School pupils push the wheels onto their robot car by hand, and pull them off again for repairs. Design the wheel body. Datum: the tyre's middle plane, z outward from the car.

- Shaft: double flat and drafted, 5.43 x 3.74 mm at z = -15 and 5.31 x 3.63 mm at its end, z = -8.8. Flats back to z = -15.8. The gearbox boss ends at z = -16.2.
- Tyre: stretchy, 65 mm across, up to 26 wide, with beads of 48.4 mm bore whose outer faces are 23 mm apart. It must come off by hand and not creep sideways.
- Bolt heads on the car reach z = -14.3, between 19 and 25 mm from the axis.
- The deck is round, and over the axle its edge is at z = 14.8; stay inside that plane.
- Loads: 3.5 N of weight, 0.19 N m with the motor stalled, and knocks against walls.
- No tools or loose fasteners for fitting.
- 6,000 a year; no more than two side slides in the tool.

A wheel that holds by its own grip needs a socket with some give, so I mould it in ABS. The socket is 6.2 mm deep and 0.06 mm larger than the shaft. Two ribs on each flat, 0.08 mm high, make it 0.1 mm tight, and they crush a little where a fully tight socket would strain the hub. At stall the ribs take the torque first. If one rib on each flat carried it all, 1 mm from the middle, it would press with 190 / (2 × 1 × 0.6 × 4.7) = 34 MPa. With the squeeze of the fit on top, that is over ABS's yield of about 40 MPa, so the ribs crush further and lose some grip. Then the flats bear too, but only near their edges, as the ribs hold them 0.03 mm off the shaft. If the outer 0.5 mm at one edge of each took all the torque, it would press with 190 / (2 × 1.7 × 0.5 × 6.2) = 18 MPa on average, which ABS bears. The grip has to be tried on first shots, and again after some stalls.

The tyre's seat is 49.4 mm across, so the beads stretch by 1 mm. Lips of 52.5 mm at both edges stop sideways creep. The groove between them needs the two slides.

The rim's inner edge is at z = -13, 1.3 mm clear of the bolt heads; only the 8.4 mm hub goes deeper, to z = -15. Five spokes are hollow from behind with 1.4 mm walls, so they cool evenly and don't sink.

The model, in CadQuery:

```python
"""Rim."""

import math
import cadquery as cq

SHEET = 1.52  # 0.060 in 5052 sheet
TRACK = 139
WALL_Y = 53.5
CASE_HALF = 9.5
DRAFT, FINE_DRAFT = 1, 0.55  # on walls, and on shafts, bores and ribs
SHAFT_D = 5.5
SHAFT_FLATS = 3.76
SHAFT_HALF = 18.2
SHAFT_FLAT_L = 7
OUTPUT_Z = (4.5, 8, 8.2)  # the output gear's faces and its thrust collar, from the gearbox's middle
GEARBOX_Y = WALL_Y - SHEET - CASE_HALF
TYRE_W = 26
RIM_D, RIM_LIP, SEAT_D, BARREL_R = 52.5, 1.5, 49.4, 22.8
SPOKES, SPOKE_ROOT, SPOKE_TIP, SPOKE_WALL, SPOKE_FACE, SPOKE_EDGE, VALLEY_R = 5, 7.6, 5.8, 1.4, 12.4, 1, 8
DISH_R, DISH_Z, CAP_R, CAP_Z = 9.5, 10, 5, 11.3
HUB_D, HUB_Z, HUB_PLAY = 8.4, -15, 0.06  # the socket grips by its ribs, so that a hand pushes the wheel on
CRUSH_RIB, CRUSH_W, CRUSH_PITCH = 0.08, 0.6, 2  # two ribs on each flat of the socket make it 0.1 tight
SOCKET_Z = GEARBOX_Y + SHAFT_HALF - TRACK / 2


def lean(height, degrees=DRAFT):
    """How far a drafted wall of that height leans."""
    return height * math.tan(math.radians(degrees))


def turned(points, radii):
    """A solid turned about z from (r, z) points; radii rounds the corners of those numbers."""
    section = cq.Sketch().polygon([*points, points[0]])
    for k, radius in radii.items():
        corner = cq.selectors.NearestToPointSelector((*points[k], 0))
        section = section.reset().vertices(corner).fillet(radius)
    return cq.Workplane("XZ").placeSketch(section.reset()).revolve(360, (0, 0, 0), (0, 1, 0))


def flatted(diameter, flats, z=0):
    """A circle with two flats, square to y."""
    r, y = diameter / 2, flats / 2
    x = math.sqrt(r**2 - y**2)
    return (
        cq.Workplane("XY", origin=(0, 0, z))
        .moveTo(-x, -y)
        .lineTo(x, -y)
        .threePointArc((r, 0), (x, y))
        .lineTo(-x, y)
        .threePointArc((-r, 0), (-x, -y))
        .close()
    )


def shaft_d(z):
    """The output shaft's diameter at z from the gearbox's middle; it thins by its draft both ways from its gear."""
    return SHAFT_D - 2 * lean(max(z - OUTPUT_Z[2], OUTPUT_Z[0] - z, 0), FINE_DRAFT)


def star(inset, reach):
    """The five spokes seen along the axle, the first on +x."""
    root, tip = SPOKE_ROOT / 2 - inset, SPOKE_TIP / 2 - inset
    slope = (SPOKE_ROOT - SPOKE_TIP) / 2 / (BARREL_R - DISH_R)
    near, far = root + slope * DISH_R, tip + slope * (BARREL_R - reach)
    half = math.pi / SPOKES
    valley = near / (math.sin(half) + slope * math.cos(half))  # where neighbouring spokes meet
    corner, swing = math.hypot(reach, far), math.atan2(far, reach)
    points = []
    for k in range(SPOKES):
        for r, angle in ((corner, -swing), (corner, swing), (valley, half)):
            a = 2 * half * k + angle
            points.append((r * math.cos(a), r * math.sin(a)))
    valleys = cq.selectors.BoxSelector((-reach / 2, -reach / 2, -1), (reach / 2, reach / 2, 1))
    return cq.Sketch().polygon([*points, points[0]]).vertices(valleys).fillet(VALLEY_R + inset).reset()


def spoke_face(drop, reach):
    """The spokes' front, or their inside that much lower: cap, dish, crown and the fall to the rim."""
    points = [(0, CAP_Z), (CAP_R - 0.5 - drop / 2, CAP_Z), (CAP_R + 0.3 - drop / 2, DISH_Z), (DISH_R - 2.2 + drop / 2, DISH_Z),
              (DISH_R + drop / 2, SPOKE_FACE), (20.2 - drop / 2, SPOKE_FACE), (reach, SPOKE_FACE - (reach - 20.2 + drop / 2) * 1.1)]
    return turned([(r, z - drop) for r, z in points] + [(reach, -1), (0, -1)], {4: 1.5, 5: 2})


def spoke_hollow(wall=SPOKE_WALL):
    # The spokes are cored from behind
    return (
        cq.Workplane("XY")
        .placeSketch(star(wall, BARREL_R + 0.6 - wall))
        .extrude(SPOKE_FACE, taper=DRAFT)
        .intersect(spoke_face(wall, BARREL_R + 2))
    )


edge, seat, lip = TYRE_W / 2, SEAT_D / 2, RIM_D / 2
barrel = [(BARREL_R, 0), (BARREL_R + lean(edge), -edge), (lip, -edge), (lip, RIM_LIP - edge - 0.1), (seat, RIM_LIP - edge),
          (seat, edge - RIM_LIP), (lip, edge - RIM_LIP + 0.1), (lip, edge), (seat - 0.3, edge), (BARREL_R + 0.9, edge - 2.6),
          (BARREL_R + 0.2, edge - 3)]
hub_l, depth = DISH_Z - HUB_Z + 0.3, SOCKET_Z - HUB_Z
flats = SHAFT_FLATS - 2 * lean(SHAFT_FLAT_L - depth, FINE_DRAFT) + HUB_PLAY
mouth = flatted(shaft_d(SHAFT_HALF - depth) + HUB_PLAY, flats, HUB_Z)

rim = (
    cq.Workplane("XY")
    .placeSketch(star(0, BARREL_R + 1))
    .extrude(SPOKE_FACE + 1, taper=DRAFT)
    .intersect(spoke_face(0, BARREL_R + 2))
)
flanks = rim.faces().filter(lambda f: f.BoundingBox().zlen > DISH_Z)
rim = flanks.edges().filter(lambda e: e.BoundingBox().zmin > 1).fillet(SPOKE_EDGE)

webs = (  # ribs from the hub to the valleys
    cq.Workplane("XY", origin=(0, 0, SPOKE_FACE))
    .workplane(invert=True)
    .polarArray(7.5, 180 / SPOKES, 360, SPOKES)
    .rect(8, 1.2)
    .extrude(SPOKE_FACE, taper=FINE_DRAFT)
)
rim = rim.cut(spoke_hollow().cut(webs))
rim = rim.union(turned(barrel, {7: 0.6, 8: 0.5}))

hub = cq.Solid.makeCone(HUB_D / 2, HUB_D / 2 + lean(hub_l, FINE_DRAFT), hub_l, cq.Vector(0, 0, HUB_Z))
rim = rim.union(cq.Workplane(obj=hub)).cut(mouth.extrude(depth, taper=FINE_DRAFT))
rim = rim.faces("<Z").edges().filter(lambda e: e.Length() < HUB_D).chamfer(0.4)

# the crush ribs, with their lead-in
crest = flats / 2 - CRUSH_RIB
ribs = (
    cq.Workplane("YZ")
    .polyline([(flats / 2 + 0.1, HUB_Z + 0.5), (crest - lean(1.5, FINE_DRAFT), HUB_Z + 1.5),
               (crest - lean(depth, FINE_DRAFT), SOCKET_Z), (flats / 2 + 0.1, SOCKET_Z)])
    .close()
    .extrude(CRUSH_W / 2, both=True)
    .mirror("XZ", union=True)
)
for x in (-CRUSH_PITCH / 2, CRUSH_PITCH / 2):
    rim = rim.union(ribs.translate((x, 0, 0)))

bore = cq.Solid.makeCone(1.6, 1.4, CAP_Z - SPOKE_WALL - SOCKET_Z, cq.Vector(0, 0, SOCKET_Z))
rim = rim.cut(cq.Workplane(obj=bore))

result = rim
```
